In a robot's wrist, a shaft must carry up to 1.7 N m at about 5100 rpm from a toothed-belt pulley to a mitre gear, through the 16 mm hollow of a reducer. Measured from the gears' apex, the mitre gear's 8 mm bore ends at 31 mm and its hub is cross-drilled for a 3 mm pin at 23 mm; a 10 × 26 × 8 bearing follows at once, a 12 × 21 × 5 bearing lies between 92 and 97 mm with a 2.7 mm spacer ring behind it, and the pulley, of 10 mm bore with a keyway for a 3 × 3 × 6 key, sits from 100 to 112.2 mm and is drawn on by an M4 end screw. The yearly need is 300.

Everything on this shaft has to slide on from one end or the other, so its diameters grow from both ends to a 12 mm middle. I turn it from heat-treated 42CrMo4 bar and grind the bearing seats 0.01 mm over size, for a light press.

The nose is Ø7.96 for the mitre gear, with a 3 mm cross hole. Torsion there is 16 × 1700/(π × 7.96³) = 17 MPa before the hole's notch effect, which this steel bears easily. The first bearing passes the nose and stops against the Ø12 collar at 39 mm.

The collar runs on to 100 mm, with 2 mm of air all round in the reducer's hollow. It carries the second bearing at its far end, and its shoulder is the pulley's stop. The last length is Ø9.96, with a seat 1.8 mm deep for the key. It ends 0.7 mm inside the pulley, so the end screw's washer presses on the pulley and not on the shaft.

The part in build123d (millimetres):

```python
"""Cross shaft. z = 0 is the apex of the mitre gears, and the shaft lies toward -z: 31 mm from the apex is z = -31."""

from collections import namedtuple
from dataclasses import dataclass
from functools import cache
from build123d import *

WAYS = {sign + axis: Vector(way) * (1 if sign == "+" else -1) for sign in "+-" for axis, way in zip("XYZ", ((1, 0, 0), (0, 1, 0), (0, 0, 1)))}
PITCH = {3: 0.5, 4: 0.7, 5: 0.8, 6: 1.0, 8: 1.25, 10: 1.5, 12: 1.75}
DRILL_POINT = 0.3  # height of a 118 degree point, in diameters
SLIP = 0.04  # comes off spigots and sliding shafts
TIGHT = 0.01  # interference of bearing seats and dowels
CUT = Mode.SUBTRACT
APART = Mode.PRIVATE


def point(way, level, at=(0, 0)):
    u, v = at
    return Vector({"X": (level, u, v), "Y": (u, level, v), "Z": (u, v, level)}[way[-1]])


def stand(way, level=0, at=(0, 0), turn=0):
    """The place of a part whose own z points that way."""
    return Plane(point(way, level, at), WAYS["+Y" if way[1] == "X" else "+X"], WAYS[way]).location * Rot(0, 0, turn)


def outline(corners):
    """A sketch through corners (u, v), or (u, v, radius) where they are rounded."""
    turning = sum(a[0] * b[1] - a[1] * b[0] for a, b in zip(corners, [*corners[1:], corners[0]]))
    with BuildSketch() as sketch:
        Polygon(*[corner[:2] for corner in corners[:: 1 if turning > 0 else -1]], align=None)
        for u, v, *radius in corners:
            if radius and radius[0]:
                fillet(sketch.vertices().sort_by_distance((u, v))[0], radius[0])
    return sketch.sketch


def pad(axis, sketch, start, end, draft=0, edge=0, mode=Mode.ADD):
    """Extrudes a sketch between two levels of an axis; edge rounds the far end."""
    way = WAYS[("+" if end > start else "-") + axis]
    plane = {"X": Plane.YZ, "Y": Plane.XZ, "Z": Plane.XY}[axis]
    faces = [Pos(point(axis, start)) * (plane * face) for face in sketch.faces()]
    faces = [face if face.normal_at().dot(way) > 0 else -face for face in faces]
    solids = extrude(faces, abs(end - start), dir=way, taper=draft, mode=APART).solids()
    if edge:
        solids = [solid.fillet(edge, solid.faces().sort_by(Axis((0, 0, 0), way))[-1].edges()) for solid in solids]
    return solids[0] if mode == APART else add(solids, mode=mode)


def turned(axis, section, at=(0, 0), mode=Mode.ADD):
    """Revolves a section of corners (diameter, level), or (diameter, level, radius)."""
    place = Plane(stand("+" + axis, 0, at))
    face = Plane(place.origin, place.x_dir, -place.y_dir) * outline([(d / 2, *rest) for d, *rest in section])
    solid = revolve(face, Axis(place.origin, place.z_dir), mode=APART).solid()
    return solid if mode == APART else add(solid, mode=mode)


@dataclass
class Holes:
    """Holes made from one side. level is their mouth; spot is (diameter, height) of a counterbore above it."""

    way: str
    level: float
    at: list
    d: float
    depth: float
    kind: str = "drilled"
    through: bool = False
    spot: tuple = ()
    fine: float = 0
    runout: float = 3  # pitches drilled beyond a blind thread

    @property
    def pitch(self):
        return self.fine or PITCH[self.d]

    @property
    def drill(self):
        return {"drilled": lambda: self.d, "reamed": lambda: round(self.d - 0.2, 1), "tapped": lambda: round(self.d - self.pitch + 0.01, 1)}[self.kind]()

    @property
    def drilled_depth(self):
        return self.depth if self.through or self.kind == "drilled" else self.depth + (self.runout * self.pitch if self.kind == "tapped" else 1)

    def tools(self):
        section = [(0, 0.5), (self.d, 0.5)] if not self.spot else [(0, self.spot[1]), self.spot, (self.spot[0], 0), (self.d, 0)]
        if self.through:
            section += [(self.d, -self.depth - 0.5), (0, -self.depth - 0.5)]
        else:
            step = [] if self.kind == "drilled" else [(self.drill, -self.depth), (self.drill, -self.drilled_depth)]
            section += [(self.d, -self.depth), *step, (0, -self.drilled_depth - DRILL_POINT * self.drill)]
        tool = turned("Z", section, mode=APART)
        return [stand(self.way, self.level, at) * tool for at in self.at]

    def threads(self):
        mouths = [point(self.way, self.level, at) for at in self.at] * (self.kind == "tapped")
        return [{"male": False, "d": self.d, "pitch": self.pitch, "from": list(p), "to": list(p - WAYS[self.way] * self.depth)} for p in mouths]


@dataclass
class Skim:
    """A milled face at level: all that stands on it within the sketch is taken off."""

    way: str
    level: float
    sketch: Sketch
    rise: float = 12

    def tools(self):
        return [pad(self.way[1], self.sketch, self.level, self.level + self.rise * (1 if self.way[0] == "+" else -1), mode=APART)]


def machine(*features):
    add([tool for feature in features for tool in feature.tools()], mode=CUT)


def tapped(way, level, at, d, depth, **more):
    return Holes(way, level, at, d, depth, "tapped", **more)


Gear = namedtuple("Gear", "module teeth backlash")
J6_PINION = Gear(1, 36, 0.06)
J6_GEAR = Gear(1, 42, 0.06)
PULLEY_FACE = 11
PULLEY_RIM = 1.2
KEY, KEY_LENGTH, KEY_SEAT = 3, 6, 1.8  # DIN 6885 on the wrist's 10 mm shafts
BEARINGS = {"6000": (10, 26, 8), "6801": (12, 21, 5), "6809": (45, 58, 7)}


def centres(a, b):
    return a.module * (a.teeth + b.teeth) / 2


J5_OUT_X = -78
J6_BELT_X = -139
SIDE_X = -centres(J6_PINION, J6_GEAR)
MITRE_BACK = 31
MITRE_BORE = 8
MITRE_PIN = (3, 14)
MITRE_PIN_Z = -23
SMALL_SHAFT = 10
RIM_BACK = PULLEY_FACE + PULLEY_RIM


def solid_of(outside):
    turned("Z", [(0, outside[0][1]), *outside, (0, outside[-1][1])])


Shaft = namedtuple("Shaft", "seat_end collar collar_end end")
SHAFT_NOSE = -15
CROSS_SHAFT = Shaft(J5_OUT_X - SIDE_X, BEARINGS["6801"][0] + TIGHT, J6_BELT_X - SIDE_X, J6_BELT_X - SIDE_X - RIM_BACK + 0.7)
SHAFT_PIN_HOLE = Holes("+X", MITRE_BORE / 2, [(0, MITRE_PIN_Z)], MITRE_PIN[0], MITRE_BORE, through=True)


def shaft_outside(size):
    nose, seat, end = MITRE_BORE - SLIP, BEARINGS["6000"][0] + TIGHT, SMALL_SHAFT - SLIP
    return [(nose - 1, SHAFT_NOSE), (nose, SHAFT_NOSE - 0.5), (nose, -MITRE_BACK - 0.2), (seat - 0.6, -MITRE_BACK - 0.2), (seat, -MITRE_BACK - 0.5), (seat, size.seat_end), (size.collar, size.seat_end),
            (size.collar, size.collar_end + 0.3), (size.collar - 0.6, size.collar_end), (end, size.collar_end), (end, size.end + 0.3), (end - 0.6, size.end)]


def key_middle(size):
    return (size.collar_end + size.end) / 2


def key_outline(size):
    with BuildSketch() as key:
        with Locations((0, key_middle(size))):
            SlotOverall(KEY_LENGTH, KEY, rotation=90)
    return key.sketch


def keyseat(size):
    return Skim("+X", SMALL_SHAFT / 2 - KEY_SEAT, key_outline(size), KEY_SEAT)


def shaft_tap(size):
    return tapped("-Z", size.end, [(0, 0)], 4, 9)


def wrist_shaft(size):
    with BuildPart() as shaft:
        solid_of(shaft_outside(size))
        machine(SHAFT_PIN_HOLE, keyseat(size), shaft_tap(size))
    return shaft.part


@cache
def make_cross_shaft():
    return wrist_shaft(CROSS_SHAFT)


def on(frame, way, level, points):
    return [frame * stand(way, level, at) for at in points]


def mouths(frame, holes):
    return on(frame, holes.way, holes.level, holes.at)


result = make_cross_shaft()
```
